The idler at the front of each rubber track is pushed forward by an M16 bolt to tension the track. Design the abutment that this bolt screws through.

It stands between two frame plates whose inner faces are 40 mm apart. Two M10 screws cross from plate to plate, 25 mm above and 25 mm below the bolt's axis, and hold it. The bolt runs lengthwise, midway between the plates.

In hard reverse both runs at the idler pull with 4.4 kN, so the bolt pushes back with about 9 kN. Mud and water get in, and crews will retension the track often. One robot has two of these, and we build 100 robots a year.

A plain block does this job. I saw it from bright C45 flat bar, 25 × 76 × 40 mm, then drill and tap it in a jig and zinc plate it.

The 40 mm fills the gap between the plates, so the two M10 screws clamp plates and block into one stack, and no spacers are needed there. Their holes are 11 mm, 50 mm apart. The 76 mm height leaves 7.5 mm of metal beyond each hole.

The M16 thread runs through the full 25 mm, more than one and a half diameters, which suits a thread that is turned often and under load. Between the screws the block bends like a short beam. At its weakest section the M16 hole leaves 24 mm of width: 9,000 × 50 / 4 / (24 × 25² / 6) = 45 MPa. That is low for C45.

The part in build123d (millimetres):

```python
"""Tension block. The origin is its middle, on the bolt's axis; x runs along the bolt, y up, and z from plate to plate."""

from build123d import *

CLEAR = {3: 3.4, 4: 4.5, 5: 5.5, 6: 6.6, 8: 9, 10: 11, 12: 13.5, 16: 18}
FRAME_HALF = 20
SPACER_D = 20
SLIDE_H = 30
TENSION_T = 25
TENSION_H = 76
GUIDE_SPAN = SLIDE_H + SPACER_D
CUT = Mode.SUBTRACT
ON_BASE = (Align.CENTER, Align.CENTER, Align.MIN)


def holes(d, spots, top, depth, plane=Plane.XY):
    """Plain holes, down from the height top over the plane."""
    with Locations(*[plane.location * Pos(x, y, top - depth) for x, y in spots]):
        Cylinder(d / 2, depth, align=ON_BASE, mode=CUT)


with BuildPart() as nut:
    Box(TENSION_T, TENSION_H, 2 * FRAME_HALF)
    holes(CLEAR[10], [(0, -GUIDE_SPAN / 2), (0, GUIDE_SPAN / 2)], FRAME_HALF, 2 * FRAME_HALF)
    holes(16, [(0, 0)], TENSION_T / 2, TENSION_T, Plane.YZ)

result = nut.part
```
